Two of these stub axles in each crawler, 300 a year, take a motor's torque from a bevel gear and pass it to a wheel and a spur gear. Distances run outward from the crawler's centre plane. The bevel gear has a 10 mm hexagon bore from 5.5 to 12.5 mm and must not creep inward. Bearings of 12 x 21 x 5 mm start at 12.5 and 27 mm. The spur gear, bore 12 mm with a 4 mm keyway, sits from 18.5 to 26.8 mm. An X-ring at 33 to 35 mm and a lip seal at 35.8 to 38.8 mm run on 12 mm. The wheel has a 30 degree cone from 39.2 mm, then an 8 mm hexagon, and an M5 screw along the axis draws it on. Peak torque is 4.5 N m at up to 80 rpm, with gritty water outside.

Grit under a seal wears a soft shaft, so the steel must both harden and resist water: stainless 420, turned from bar, with the seal track induction hardened and plunge ground.

A 15 mm collar, 1 mm wide, parts the inner bearing from the spur gear. The inner journal is 12.01 mm for a press fit; from the collar outward it is 11.98 mm, so gear and outer bearing slide on. The bevel gear's hexagon is 9.85 mm over flats, and a clip in a 7 mm groove stops the gear from creeping inward.

At the outer end the 30 degree cone does two jobs: it leads the seals on without cutting them, and it centres the wheel. Behind it are a 7.9 mm hexagon and the M5 thread. This is the weakest section: 4.5 N m on a 7.9 mm ring round a 5 mm hole gives 55 MPa of shear, which is low for this steel.

The model, in FreeCAD:

```python
"""Driven axle."""

import math
import FreeCAD as App
import Part
from FreeCAD import Vector

PITCH = {1.6: 0.35, 2: 0.4, 2.5: 0.45, 3: 0.5, 4: 0.7, 5: 0.8, 6: 1}
LEAD = 0.4  # lead-in chamfer
SEAL_LEAD = math.tan(math.radians(30))  # slope of every cone that a seal is pushed over
GEAR_Z = 18.5
GEAR_ROOM_Z = 17.5
INNER_BEARING_Z = 12.5
JOURNAL_D, AXLE_D = 12.01, 11.98  # the inner bearing is pressed on; gear and outer bearing slide on
AXLE_SEAL, AXLE_SEAL_Z = (12, 18, 3), 35.8  # its lip faces the water and keeps grit from the X-ring; grease lies between them
BOSS_Z = AXLE_SEAL_Z + AXLE_SEAL[2]
KEY_Z, HEX_AF, AXLE_END, AXLE_THREAD = 22.8, 8, 45, 10.2
CONE_Z, AXLE_TIP_D = BOSS_Z + 0.4, 9.2  # this cone leads the seals on, and centres and seats the wheel
HEX_Z = CONE_Z + (AXLE_D - AXLE_TIP_D) / 2 / SEAL_LEAD
BEVEL_Z = 5.5
BEVEL_HEX, BEVEL_HEX_D, CLIP_SEAT_D, DRIVEN_END = 10, 11.4, 9, 3.2  # the bevel gear's hexagon, over flats and corners; the stub for its clip
HEX_PLAY, BEVEL_HEX_PLAY = 0.1, 0.15  # off the axle's flats, in the wheel and in the bevel gear
AXLE_OUTER = [(JOURNAL_D, GEAR_ROOM_Z), (15, GEAR_ROOM_Z), (15, GEAR_Z), (AXLE_D, GEAR_Z), (AXLE_D, CONE_Z), (AXLE_TIP_D, HEX_Z), (AXLE_TIP_D, AXLE_END, 1), (0, AXLE_END)]
DRIVEN_AXLE = [(0, DRIVEN_END), (CLIP_SEAT_D, DRIVEN_END, LEAD), (CLIP_SEAT_D, BEVEL_Z - 0.95), (7, BEVEL_Z - 0.95), (7, BEVEL_Z), (BEVEL_HEX_D, BEVEL_Z, 1),
               (BEVEL_HEX_D, INNER_BEARING_Z), (JOURNAL_D, INNER_BEARING_Z + 0.3), *AXLE_OUTER]  # groove for a DIN 6799 7 clip


def corners(points):
    """A turned section as (radius, z) corners, its chamfers cut."""
    plain, out = [Vector(p[0] / 2, 0, p[1]) for p in points], []
    for i, p in enumerate(points):
        around = (plain[i - 1], plain[(i + 1) % len(plain)]) if len(p) > 2 else ()
        out += [plain[i] + (q - plain[i]).normalize() * p[2] for q in around] or [plain[i]]
    return [Vector(round(v.x, 4), 0, round(v.z, 4)) for v in out]


def turned(points):
    outline = corners(points)
    section = Part.Face(Part.makePolygon(outline + outline[:1]))
    return section.revolve(Vector(0, 0, 0), Vector(0, 0, 1), 360)


def drill_depth(d, depth, pitch=None):
    """Full-diameter depth of the tap drill under a thread of that depth."""
    return depth + 1.5 * (pitch or PITCH[d]) + 0.1


def tapped_hole(d, depth):
    core, full = d - PITCH[d], drill_depth(d, depth)
    return turned([(0, 0), (d, 0), (d, -depth), (core, -depth), (core, -full), (0, -full - core / 2 / math.tan(math.radians(70)))])


def shaft_keyway(shaft_d, z, length, width, depth):
    """Room of a DIN 6885 A key on the +x side of a shaft along z."""
    x, r = shaft_d / 2 - depth, width / 2
    low, high = z - length / 2 + r, z + length / 2 - r
    a, b = Vector(x, -r, low), Vector(x, -r, high)
    c, d = Vector(x, r, high), Vector(x, r, low)
    slot = Part.Wire([
        Part.LineSegment(a, b).toShape(),
        Part.Arc(b, Vector(x, 0, high + r), c).toShape(),
        Part.LineSegment(c, d).toShape(),
        Part.Arc(d, Vector(x, 0, low - r), a).toShape(),
    ])
    return Part.Face(slot).extrude(Vector(depth, 0, 0))


def hexagon_flats(across, low, high):
    """What is milled off a shaft to leave a hexagon."""
    radius = across / 2 / math.cos(math.radians(30))
    points = [Vector(radius * math.cos(math.radians(60 * i)), radius * math.sin(math.radians(60 * i)), low) for i in range(6)]
    hexagon = Part.Face(Part.makePolygon(points + points[:1])).extrude(Vector(0, 0, high - low))
    return Part.makeCylinder(across, high - low, Vector(0, 0, low)).cut(hexagon)


def axle_from(section):
    axle = turned(section)
    axle = axle.cut(hexagon_flats(HEX_AF - HEX_PLAY, HEX_Z, AXLE_END))
    axle = axle.cut(tapped_hole(5, AXLE_THREAD).translated(Vector(0, 0, AXLE_END)))
    return axle.cut(shaft_keyway(12, KEY_Z, 8, 4, 2.5))


axle = axle_from(DRIVEN_AXLE)
axle = axle.cut(hexagon_flats(BEVEL_HEX - BEVEL_HEX_PLAY, BEVEL_Z, INNER_BEARING_Z))

result = axle.removeSplitter()
Part.show(result)
```
